- Job: one of four posts that carry the lift-off shelf tower of an indoor delivery robot on its base. The post stays on the base; the tower is set down on it blind.
- Datum: the post's foot and its axis.
- Below: a flat stack 27.5 mm thick with a 9 mm hole on the axis, open from underneath.
- Above: a steel tube, underside at 138.5 mm, with a 10 mm hole in its 2 mm wall. The space above that underside is 23 mm high. On the lug's side the tube ends 9.5 mm from the axis, and its outer corners have a 4 mm radius.
- At the side: a 3 mm steel lug on the tower, its inner face 9.5 mm from the axis, with a 6.6 mm high slot centred at 123.5 mm. A driver reaches it only from the side.
- A plastic cover is lowered over the post; its 24 mm hole ends up at 109.5 to 112.5 mm.
- Load: 500 N down and 100 N sideways at the top.
- Spilt water may run down it.
- 2,400 a year.

The post has to guide the tower, carry it and take one side screw, so I want a round top and flat sides. Hexagon bar gives both: 6061, 19 mm across flats, turned at the top only. One flat lies 9.5 mm from the axis, just where the lug comes down, and is cross-tapped M6. The corners measure 21.9 mm and pass the 24 mm hole.

The spigot is 9 mm in a 10 mm hole, with a tip tapered to 3 mm so that it finds the hole. At 22 mm long it stays 1 mm short of the tube's upper wall. The tube rests on a 15 mm shoulder. Its rounded corner starts 5.5 mm from the axis and takes 14 mm² off the 98 mm² round the hole: 500 N on 84 mm² is 6 MPa. A cone below the shoulder leads the lug onto its flat.

The foot has an M8 thread 20 mm deep. 100 N at 138.5 mm gives about 20 MPa there.

CAD program (CadQuery, mm):

```python
"""Deck post. It stays on the chassis. Its pointed spigot finds the deck's rail, which rests on its shoulder; the cone under that leads the rail's lug onto the tapped flat."""

from math import cos, radians, tan
import cadquery as cq

FORM_WALL = 3
DECK_TOP = 274
CASTER_H = 100
CHASSIS_Z = CASTER_H
CHASSIS_T = 6
FLOOR_Z = CHASSIS_Z + CHASSIS_T
POST_FLATS = 19
POST_THREAD = 20
SPIGOT_D = 9
SPIGOT_L = 22
SPIGOT_TIP = 3
SPIGOT_CONE = 6
POST_SHOULDER = 15
POST_CONE = (23, 7)
LUG_SCREW_Z = 231
RAIL = 25
RAIL_TOP = DECK_TOP - FORM_WALL
BULKHEAD_T = 1.5
POST_Z = FLOOR_Z + BULKHEAD_T
POST_L = RAIL_TOP - RAIL - POST_Z
PITCH = {3: 0.5, 4: 0.7, 5: 0.8, 6: 1, 8: 1.25, 12: 1.75}


def turned(*profile):
    """A solid of revolution about z from (diameter, z) points."""
    return (
        cq.Workplane("XZ")
        .polyline([(d / 2, z) for d, z in profile])
        .close()
        .revolve(360, (0, 0, 0), (0, 1, 0))
    )


def blind_thread(d, depth):
    """What a drill and a tap take out below z = 0."""
    core, drilled = d - PITCH[d], depth + 3 * PITCH[d]
    return turned((0, 0), (d, 0), (d, -depth), (core, -depth), (core, -drilled), (0, -drilled - core / 2 / tan(radians(70))))


POST_TOP = [(SPIGOT_TIP, 0), (SPIGOT_D, -SPIGOT_CONE), (SPIGOT_D, -SPIGOT_L), (POST_SHOULDER, -SPIGOT_L), (POST_CONE[0], -SPIGOT_L - POST_CONE[1])]

top = POST_L + SPIGOT_L
lug_screw = (
    cq.Workplane("XZ", origin=(0, 0, LUG_SCREW_Z - POST_Z))
    .circle(6 / 2)
    .extrude(POST_FLATS, both=True)
)
post = (
    cq.Workplane("XY")
    .polygon(6, POST_FLATS / cos(radians(30)))
    .extrude(top)
    .intersect(turned((0, top), (0, 0), (POST_CONE[0], 0), *[(d, top + z) for d, z in POST_TOP[::-1]]))
    .cut(blind_thread(8, POST_THREAD).rotate((0, 0, 0), (1, 0, 0), 180))
    .cut(lug_screw)
)

result = post
```
